Five cables pass through the hollow gear that rolls a robot's forearm, and something must keep them off its fast inner shaft. Datum is the front seat of the forearm's flange, on the roll axis. From there a 28 mm bore goes back 14.5 mm and opens into a wider recess; behind it all bores are 29 mm or more. The shaft and its pulley, 26 to 96 mm behind the datum, spin at up to 3,330 rpm, and so do the heads of the pulley's screws, which stand 3 mm further back. The flange turns slowly, 190° each way, and twists the cables, whose rear ends are plugged into a fixed plate behind the pulley. Moulded plugs up to 17 mm across are threaded through one at a time beside cables of 6.5 mm and less. There is no load but rubbing. 300 a year.

The sleeve turns with the flange, so only its outside faces the fast shaft, and the twisting cables rub slowly on its inside. Acetal is slippery, kind to cable jackets and springy enough to snap in. At 300 a year it is turned from bar, without a mould.

The bore is 25 mm: a 17 mm plug passes with 8 mm left beside it for a cable already in place. The outside is 27.8 mm, which leaves 0.6 mm to the spinning bore and a wall of 1.4 mm.

It reaches 104 mm back, 8 mm past the spinning pulley and 5 mm past its screw heads, so cables never meet an edge that spins. Both mouths are chamfered.

A 34 mm collar, 3 mm thick, rests on the front seat. Behind the 28 mm bore a barb of 28.7 mm springs out and locks it. Going in, the barb is squeezed by 0.7 in 28.7 mm, about 2.5%, which acetal takes.

CAD program (build123d, mm):

```python
"""Cable sleeve, about z. The datum, the flange's front seat, is at z = 270, and back is toward -z."""

from build123d import *

LEAD_IN = 0.5
WAVE_SPIGOT = 3
R_FACE = 252
ROLL_FLOOR = 270
SLEEVE_D, SLEEVE_BORE, SLEEVE_START = 28, 25, 166


def cut_away(*solids):
    add(list(solids), mode=Mode.SUBTRACT)


def machine(cuts):
    cut_away(*[solid for cut in cuts for solid in cut.solids()])


C = LEAD_IN
BARB_AT, BARB_D = R_FACE + WAVE_SPIGOT + 0.3, SLEEVE_D + 0.7  # it snaps in behind the roll flange
SLEEVE = [(SLEEVE_BORE / 2 + C, SLEEVE_START), (SLEEVE_D / 2 - 0.4, SLEEVE_START), (SLEEVE_D / 2 - 0.1, SLEEVE_START + 1), (SLEEVE_D / 2 - 0.1, BARB_AT - 3), (BARB_D / 2, BARB_AT - 0.5), (BARB_D / 2, BARB_AT), (SLEEVE_D / 2, BARB_AT),
          (SLEEVE_D / 2, ROLL_FLOOR), (17, ROLL_FLOOR), (17, ROLL_FLOOR + 3), (SLEEVE_BORE / 2 + 2, ROLL_FLOOR + 3), (SLEEVE_BORE / 2, ROLL_FLOOR + 1), (SLEEVE_BORE / 2, SLEEVE_START + 1)]
profile = SLEEVE
cuts = ()

with BuildPart() as piece:
    with BuildSketch(Plane.XZ):
        Polygon(*profile, align=None)
    revolve(axis=Axis.Z)
    if cuts:
        machine(cuts)

result = piece.part
```
